- Sits in the end of an air cylinder's rod and pushes a separately guided lift shaft. A claw behind its head pulls the shaft back.
- Datum: the seat on the rod end, on top of any shims (13 x 19 mm washers).
- Rod: 1/2-20 UNF inside, 20 mm of thread; held by its 17 mm flats while 20 N m is applied on the bench.
- Shaft: flat end 19.45 mm across, 11.5 mm above datum, in soft stainless that first yields in contact at about 270 MPa.
- Claw: lip from 3.5 to 7.3 mm above datum with an opening 13 mm wide; above it a pocket 19.5 mm wide.
- Push 3,120 N, pull 2,800 N at worst. Rod and shaft may disagree by 0.5 mm and 0.5 degrees.
- 300 a year.

The shaft is the softer partner, so its contact limit shapes this piece. A crown of 700 mm radius spreads 3,120 N over a spot 2.46 mm in radius, with a peak of 246 MPa. A 500 mm crown would give 308, past the shaft's limit. Half a degree of tilt moves the centre of contact 6 mm, and under the full push the spot's edge then just reaches the rim of the button.

The button is 18.5 mm across and 4 mm thick, which leaves 0.5 mm of float each way in the pocket. Its 12 mm neck floats as much in the claw's opening. A 17 mm hexagon is milled on the button, so the spanner that fits the rod fits here too.

I turn it from 42CrMo4 bar and nickel plate it. The threaded shank is 17 mm long, with a 10.7 mm relief at its root, so the 3 mm collar seats flat. That relief is the thinnest section: 2,800 N over 90 mm² is 31 MPa. At half a degree of tilt the claw pulls on one edge of the button, up to 9.25 mm off the axis, and bending adds up to 215 MPa. Tightening to 20 N m adds about 7,900 N, or 88 MPa. The total of 334 MPa is under half of the 750 MPa at which quenched and tempered bar of this size yields, so I buy the bar in that state.

The part in CadQuery (millimetres):

```python
"""Coupling stud."""

import math
import cadquery as cq

EDGE = 0.3
FLATS = 17
END_THREAD = 12.7
STUD_THREAD_LEN, STUD_COLLAR = 17, 3
STUD_NECK = (12, STUD_COLLAR, 4.5)
STUD_RELIEF = (10.7, -2.65, 2.65)
BUTTON_D, BUTTON_T, BUTTON_CROWN = 18.5, 4, 700
BUTTON_TOP = STUD_COLLAR + STUD_NECK[2] + BUTTON_T
BUTTON_RIM = BUTTON_TOP - BUTTON_CROWN + math.sqrt(BUTTON_CROWN**2 - BUTTON_D**2 / 4)

neck_d, neck_start, neck_width = STUD_NECK
relief_d, relief_start, relief_width = STUD_RELIEF

stud = (
    cq.Workplane("XZ")
    .moveTo(0, BUTTON_TOP)
    .radiusArc((BUTTON_D / 2, BUTTON_RIM), BUTTON_CROWN)
    .lineTo(BUTTON_D / 2, neck_start + neck_width)
    .lineTo(neck_d / 2, neck_start + neck_width)
    .lineTo(neck_d / 2, neck_start)
    .lineTo(BUTTON_D / 2, neck_start)
    .lineTo(BUTTON_D / 2, EDGE)
    .lineTo(BUTTON_D / 2 - EDGE, 0)
    .lineTo(relief_d / 2, relief_start + relief_width)
    .lineTo(relief_d / 2, relief_start)
    .lineTo(END_THREAD / 2, relief_start)
    .lineTo(END_THREAD / 2, 1 - STUD_THREAD_LEN)
    .lineTo(END_THREAD / 2 - 1, -STUD_THREAD_LEN)
    .lineTo(0, -STUD_THREAD_LEN)
    .close()
    .revolve(360, (0, 0, 0), (0, 1, 0))
)

flats = (
    cq.Workplane("XY")
    .workplane(offset=BUTTON_TOP)
    .circle(BUTTON_D)
    .polygon(6, FLATS / math.cos(math.pi / 6))
    .extrude(-BUTTON_T)
)

result = stud.cut(flats)
```
